A ball screw is held at one end by two angular-contact bearings, each 12 × 28 × 8 mm, back to back. This part mounts them in a 10 mm steel plate with a 38 mm bore.

- Outer side: the bearings begin level with the plate's face, where a flat cover clamps their outer rings.
- A shim, 22 × 28 × 0.5 mm, picked at assembly, lies behind them.
- The cover's four M4 screws, on a 50 mm circle, pass through the plate and reach 7 mm beyond its inner face.
- Inner side: the screw leaves with 16 mm diameter. Screw heads on its nut come to within 11 mm of the plate, and a 25 mm buffer stands 45 mm from the axis.
- Thrust 200 N, peak 800, in both directions.
- Closed cabinet, indoors; 500 a year.

Apart from four screw holes everything is round about one axis, so this is a lathe part, in 6061, anodised with the seat left bare. Pilot and bearing seat are concentric, which puts the screw in the middle of the plate's bore.

The pilot is 37.96 mm and only 9.5 mm long. It ends 0.5 mm short of the plate's outer face, so the cover meets the bearings and never the housing.

The 28 mm seat ends at a lip 1.5 mm thick with a 23 mm bore, which backs the shim and leaves 3.5 mm round the screw. At peak thrust the lip shears with 800 / (π × 28 × 1.5) = 6 MPa.

The flange lies against the plate's inner face. Its 8 mm give the M4 screws 7 mm of thread and keep 3 mm from the nut's screw heads. Its diameter of 62 mm clears the buffer by 45 − 12.5 − 31 = 1.5 mm.

CAD program (CadQuery, mm):

```python
"""Support housing."""

from math import cos, radians, sin
import cadquery as cq


def polar(r, angle, about=(0, 0)):
    return about[0] + r * cos(radians(angle)), about[1] + r * sin(radians(angle))


def circle_of(d, count, start=45, about=(0, 0)):
    return [polar(d / 2, start + k * 360 / count, about) for k in range(count)]


B7001 = (12, 28, 8)
SLIP = 0.04  # taken off a shaft that slides into its bore
PLATE_T = 10
SUPPORT_D = 38
SUPPORT_FLANGE = 62
SUPPORT_T = 8
SUPPORT_HOLES = circle_of(50, 4)
SUPPORT_SHIM = (22, 28, 0.5)

# housing seat 7001
seat = cq.Workplane("XY").circle(B7001[1] / 2).extrude(2 * B7001[2] + SUPPORT_SHIM[2])

housing = (
    cq.Workplane("XY", origin=(0, 0, 0.5))
    .circle((SUPPORT_D - SLIP) / 2)
    .extrude(PLATE_T - 0.5)
    .faces(">Z")
    .workplane()
    .circle(SUPPORT_FLANGE / 2)
    .extrude(SUPPORT_T)
    .faces(">Z")
    .workplane()
    .hole(23)
    .cut(seat)
)
housing = housing.faces("<Z or >Z").edges().chamfer(0.3)
housing = (
    housing.faces(">Z")
    .workplane(origin=(0, 0, PLATE_T + SUPPORT_T))
    .pushPoints(SUPPORT_HOLES)
    .hole(4)
)

result = housing
```
